- The pivot between an excavator's support leg and its foot plate, which tilts up to 35° either way to suit the ground.
- Two ears on the foot, each 7.94 mm thick and 52 mm apart, with 20 mm reamed holes.
- Between them the leg's post, 50.8 mm wide with 4.76 mm walls, also with 20 mm holes.
- A stop block on the outside of one ear, 26 mm long and 6.35 mm high, has its face 10.7 mm from the pivot's axis. It is there to keep the pin from turning.
- Load: up to 8.4 kN, upward through the foot.
- It stands in mud and moves only when the foot is set down. It must come out with hand tools.
- Welded ears vary a little in spacing.
- 80 a year.

Strength is not the issue here. In double shear 8.4 kN gives about 13 MPa, and the post's thin walls press on the pin with 44 MPa. Grit and wear decide, so the pin is 42CrMo4, turned, induction hardened, ground to 19.94 mm and zinc plated. It has no grease way, since the foot moves only when it is set down.

A 28 mm head, 6 mm high, rests on one ear. A flat milled 10.5 mm from the axis faces the stop block with 0.2 mm of play, so the pin cannot turn and wear the ears.

The ears span 67.9 mm. Beyond them the shank leaves 2 mm for a shim ring, chosen to suit the weldment, and 0.5 mm of end play. Then comes a 1.3 mm groove for a standard circlip, with 5 mm of shank behind it.

The part in CadQuery (millimetres):

```python
"""Foot pin."""

import cadquery as cq

T8 = 7.94
CLIP = {20: (19, 1.3)}  # groove, slot
PIN_HEAD = {20: 28}
PIN_HEAD_H, PIN_TAIL, PIN_PLAY, PIN_END_PLAY, PIN_FLAT = 6, 5, 0.06, 0.5, 0.5
SHIM_T = 2
FOOT_GAP = 52


def pivot_pin(d, grip):
    """Head above z = 0 with its flat toward x, shank downward, with a DIN 471 groove past the grip and the shim."""
    r, groove = (d - PIN_PLAY) / 2, -grip - SHIM_T - PIN_END_PLAY
    clip_groove, clip_slot = CLIP[d]
    head, end = PIN_HEAD[d] / 2, groove - clip_slot - PIN_TAIL
    pin = (
        cq.Workplane("XZ")
        .polyline([
            (0, end), (r - 1, end), (r, end + 1),
            (r, groove - clip_slot), (clip_groove / 2, groove - clip_slot), (clip_groove / 2, groove), (r, groove),
            (r, 0), (head, 0), (head, PIN_HEAD_H - 1), (head - 1, PIN_HEAD_H), (0, PIN_HEAD_H),
        ])
        .close()
        .revolve(360, (0, 0), (0, 1))
    )
    flat = (
        cq.Workplane("XY", origin=(d / 2 + PIN_FLAT, 0, 0))
        .box(head, 2 * head, PIN_HEAD_H, centered=(False, True, False))
    )
    return pin.cut(flat)


result = pivot_pin(20, FOOT_GAP + 2 * T8)
```
